The upper half of a robot vacuum's dock surrounds the tub for the dust bag and carries the lid. Datum: centreline, front face of the rim, and the joint with the lower half; x right, y rearward, z up.

- Joint at z 0: the lower shell is 217.5 × 161.5 mm outside, with a 3.2 mm wall.
- Rim at z 191, 221 × 165 mm. The tub's flange, 214 × 158 mm, fits inside it; the tub's floor rests at z 3.2.
- Fan eye, 44 mm across, at (10, 97). Riser tube, 36 mm, at (−74, 93). Cable grommet, 14 mm, at (−74, 125).
- Four 2.9 mm screws on a 64.5 mm radius round the fan eye, at 45° to the axes, clamp tub and fan housing.
- Lid: two knuckles 8 mm wide at x ±30, on 3 mm pins at y 167.2, z 195.
- A lamp 30 × 5 mm shows at the front, just above the joint.
- Carried by hand, the 3.8 kg dock hangs from it.
- It stands over a mains motor, and is in full view. 100,000 a year.

The shell is seen from all sides and stands over a mains motor, so I mould it in flame-retardant ABS with a polished face. It is one deep box, 191 mm high, with a draft of 0.52° that carries on the line of the lower half. Walls and floor are 3.2 mm.

The floor does the holding. The four screws clamp it between tub and fan housing, so the dock's weight, 37 N, pulls at most about 9 N at each. A 1.6 mm radius joins floor and walls. Under the joint, a lip 3 mm deep enters the lower shell with a gap of 0.15 mm and keeps the outsides flush.

Four cheeks of 3.4 mm stand on the rear wall, two to each knuckle, 8.4 mm apart. They grow out of the wall on a slope, so they need no shelf under them and leave the mould upward. Their holes are 2.92 mm, a press fit for the pins. The lamp gets a notch that opens at the joint.

CAD program (build123d, mm):

```python
"""Upper shell. The axes run as in the brief, but its datum lies at y 147, z 174 here."""

from functools import cache
from math import acos, cos, radians, sin, tan
from build123d import *

def step(point, length, angle):
    """The place that lies a length from a point, at an angle from the first axis."""
    return (point[0] + length * cos(radians(angle)), point[1] + length * sin(radians(angle)))


def pair(*points):
    """Each place and its mirror image on the other side."""
    return [(side * p[0], *p[1:]) for p in points for side in (1, -1)]


def about(middle, size):
    return (middle - size / 2, middle + size / 2)


DRAFT = 0.6
CLEAR = 3.2
DOCK_X = 110.5
DOCK_FRONT = 147
DOCK_REAR = 312
DOCK_DRAFT = 0.52
DOCK_WALL = 3.2
FRONT_BULGE, SIDE_BULGE, FRONT_CORNER, REAR_CORNER = 6, 2, 32, 26
BLACK_TOP = 120
SEAM_Z = 174
RIM_TOP = 365
SETBACK = 3  # how far the dock's front stands back at and below BLACK_TOP; this part lies wholly above that
LAMP_SIZE = (30, 5)
LID_HINGE = (314.2, 369)
KNUCKLE_X = 30
KNUCKLE_W = 8
CHEEK_W = 3.4
LID_PIN_X = KNUCKLE_X - KNUCKLE_W / 2 - CHEEK_W - 0.6
DOCK_FAN_AT = (10, 244)
CUP_EARS = [step(DOCK_FAN_AT, 64.5, 45 + 90 * k) for k in range(4)]
RISER_AT = (-74, 240)
RISER_D = 36
CHAMBER_Z = SEAM_Z + DOCK_WALL
BAG_LEAD = (RISER_AT[0], RISER_AT[1] + 32)
BAG_LEAD_HOLE = 12
GRILLE_R = 22
SUB, KEEP = Mode.SUBTRACT, Mode.INTERSECT


def tapered(face, z0, z1, draft=DRAFT):
    """A face of the XY plane, drawn from z0 to z1; it has its size at z0 and narrows by the draft."""
    way = 1 if z1 > z0 else -1
    solid = Solid.extrude(face.moved(Pos(0, 0, z0)), (0, 0, z1 - z0))
    if not draft:
        return solid
    sides = [f for f in solid.faces() if f.bounding_box().size.Z > 1e-4]
    return solid.draft(sides, Plane((0, 0, z0), z_dir=(0, 0, way)), draft)


class Drawn(BasePartObject):
    """A drafted extrusion of a sketch."""

    def __init__(self, sketch, z0, z1, draft=DRAFT, mode=Mode.ADD):
        super().__init__(Part([tapered(face, z0, z1, draft) for face in sketch.faces()]), mode=mode)


class Pad(Drawn):
    """A drafted block, rib or pocket between two x, two y and two z."""

    def __init__(self, xs, ys, zs, r=0, draft=DRAFT, mode=Mode.ADD):
        (x0, x1), (y0, y1) = sorted(xs), sorted(ys)
        super().__init__(outline([(x0, y0), (x1, y0), (x1, y1), (x0, y1)], r), *zs, draft, mode)


class Post(BasePartObject):
    """A drafted round that has its diameter at z0."""

    def __init__(self, d, z0, z1, draft=DRAFT, mode=Mode.ADD):
        base, high = Plane((0, 0, z0), z_dir=(0, 0, z1 - z0)), abs(z1 - z0)
        solid = Solid.make_cone(d / 2, d / 2 - high * tan(radians(draft)), high, base) if draft else Solid.make_cylinder(d / 2, high, base)
        super().__init__(solid, mode=mode)


class Bore(Post):
    """A straight hole; with a lead-in at z0 if asked."""

    def __init__(self, d, z0, z1, lead=0, mode=SUB):
        super().__init__(d, z0, z1, 0, mode)
        if lead:
            Post(d + 2 * lead, z0, z0 + (1.2 * lead if z1 > z0 else -1.2 * lead), 45, mode)


class Across(BasePartObject):
    """An outline of (y, z) drawn along x."""

    def __init__(self, face, x0, x1, mode=Mode.ADD):
        super().__init__(Solid.extrude(face.moved(Plane.YZ.offset(x0).location), (x1 - x0, 0, 0)), mode=mode)


def outline(points, r=0):
    """A polygon's face; a point's third number, or else r, rounds that corner."""
    edges, ends = [], []
    for a, b, c in zip(points[-1:] + points[:-1], points, points[1:] + points[:1]):
        radius, corner = b[2] if len(b) > 2 else r, Vector(*b[:2])
        u, v = (Vector(*a[:2]) - corner).normalized(), (Vector(*c[:2]) - corner).normalized()
        half = acos(max(-1, min(1, u.dot(v)))) / 2
        reach = radius / tan(half)
        ends.append((corner + u * reach, corner + v * reach))
        if radius:
            edges.append(Edge.make_three_point_arc(ends[-1][0], corner + (u + v).normalized() * (radius / sin(half) - radius), ends[-1][1]))
    edges += [Edge.make_line(a[1], b[0]) for a, b in zip(ends, ends[1:] + ends[:1]) if (a[1] - b[0]).length > 1e-6]
    return facing_up(Face(Wire(edges)))


def facing_up(face):
    return face if face.normal_at().Z > 0 else -face


def oblong(size, r=None, grow=0):
    """A rectangle about the origin with round corners, or with round ends if r is left out."""
    x, y = size[0] / 2 + grow, size[1] / 2 + grow
    return outline([(-x, -y), (x, -y), (x, y), (-x, y)], min(x, y) if r is None else max(r + grow, 0))


def level(shape, z):
    """The edges of a shape that lie at a height."""
    return shape.edges().filter_by(lambda edge: all(abs((edge @ t).Z - z) < 0.001 for t in (0, 0.4, 1)))


def inside_corners(shape):
    """The edges at which two faces of a shape meet in a sharp inside corner."""
    sides = {}
    for face in shape.faces():
        for edge in face.edges():
            sides.setdefault(edge, []).append(face.normal_at(edge @ 0.5))
    return ShapeList(edge for edge, normals in sides.items() if normals[0].cross(normals[-1]).dot(edge % 0.5) < -0.5)


def facing_rear(x, y, z):
    """A frame whose z points to the rear and whose y points down."""
    return Location((x, y, z), (-90, 0, 0))


@cache
def dock_rim(setback=0):
    """The dock's plan at the rim of its upper shell: four bulged sides with round corners."""
    x, front, rear = DOCK_X - SIDE_BULGE, DOCK_FRONT + FRONT_BULGE, DOCK_REAR - SIDE_BULGE
    with BuildSketch() as plan:
        with BuildLine():
            ThreePointArc((-x, front), (0, DOCK_FRONT), (x, front))
            ThreePointArc((x, rear), (0, DOCK_REAR), (-x, rear))
            for side in (1, -1):
                ThreePointArc((side * x, front), (side * DOCK_X, (front + rear) / 2), (side * x, rear))
        make_face()
        if setback:
            r = (x**2 + FRONT_BULGE**2) / (2 * FRONT_BULGE)
            with Locations((0, DOCK_FRONT + setback + r)):
                Circle(r, mode=KEEP)
        fillet(plan.vertices().sort_by(Axis.Y)[:2], FRONT_CORNER)
        fillet([v for v in plan.vertices() if v.Y > rear - 0.1], REAR_CORNER)
    return facing_up(plan.face())


def shrunk(face, by):
    """A smooth outline of arcs, moved inward."""
    edges = []
    for edge in face.edges():
        inward = lambda t: Vector(0, 0, 1).cross(edge % t)
        way = 1 if face.is_inside(edge @ 0.5 + inward(0.5)) else -1
        edges.append(Edge.make_three_point_arc(*[edge @ t + inward(t) * way * by for t in (0, 0.5, 1)]))
    return facing_up(Face(Wire(edges)))


def dock_inset(z):
    return (RIM_TOP - min(z, RIM_TOP)) * tan(radians(DOCK_DRAFT))


def dock_plan(z, inset=0):
    return shrunk(dock_rim(SETBACK if z <= BLACK_TOP else 0), dock_inset(z) + inset)


def lamp_y():
    return DOCK_FRONT + dock_inset(SEAM_Z)


LAMP_GATE = 3


def lamp_gate_room(depth, grow=0, mode=Mode.PRIVATE):
    """Room for the vestige of the light guide's gate, behind the shell's face"""
    return Pad(about(0, LAMP_GATE + 3 + 2 * grow), (-LAMP_SIZE[1] - 0.6 - grow, 0), (1.2 - grow, depth), draft=0, mode=mode)


def lid_pin_holes(d, length=30):
    return [Solid.make_cylinder(d / 2, length, Plane((side * LID_PIN_X, *LID_HINGE), z_dir=(side, 0, 0))) for side in (1, -1)]


def hinge_cheek():
    """One of the four cheeks that stand on the shell's rear wall, two to each knuckle of the lid"""
    (y, z), waist, foot = LID_HINGE, RIM_TOP - 1, RIM_TOP - 15
    with BuildPart() as cheek:
        for end in (foot, z + 4):
            Pad(about(0, CHEEK_W), about(y, 12), (waist, end))
        Across(outline([(y - 3.85, foot), (y - 2.5, foot), (y + 3.8, waist), (y + 3.7, z + 3.7, 3.6), (y - 3.7, z + 3.7, 3.6), (y - 3.85, waist)]), *about(0, CHEEK_W + 1), KEEP)
    return cheek.part


with BuildPart() as shell:
    Drawn(dock_plan(RIM_TOP), RIM_TOP, SEAM_Z, DOCK_DRAFT)
    chamfer(shell.faces().sort_by(Axis.Z)[0].edges(), 0.4)
    fillet(shell.faces().sort_by(Axis.Z)[-1].edges(), 1)
    Drawn(dock_plan(RIM_TOP, DOCK_WALL), RIM_TOP, CHAMBER_Z, DOCK_DRAFT, SUB)
    fillet(level(inside_corners(shell), CHAMBER_Z), DOCK_WALL / 2)
    Drawn(dock_plan(SEAM_Z, DOCK_WALL + 0.15) - dock_plan(SEAM_Z, DOCK_WALL + 1.8), SEAM_Z, SEAM_Z - 3, 0)  # locating lip
    with Locations(facing_rear(0, lamp_y(), SEAM_Z)):
        Drawn(oblong((LAMP_SIZE[0], 2 * LAMP_SIZE[1]), 2.5), -1, 9, 0, SUB)
        lamp_gate_room(9, mode=SUB)
    for place, d in ((DOCK_FAN_AT, 2 * GRILLE_R), (RISER_AT, RISER_D + 0.6), (BAG_LEAD, BAG_LEAD_HOLE + 5), *((ear, CLEAR) for ear in CUP_EARS)):
        with Locations(place):
            Bore(d, SEAM_Z, CHAMBER_Z)
    with Locations(*pair(*[(x, 0) for x in about(KNUCKLE_X, KNUCKLE_W + CHEEK_W + 0.4)])):
        add(hinge_cheek())
    add(lid_pin_holes(2.92), mode=SUB)

result = shell.part
```
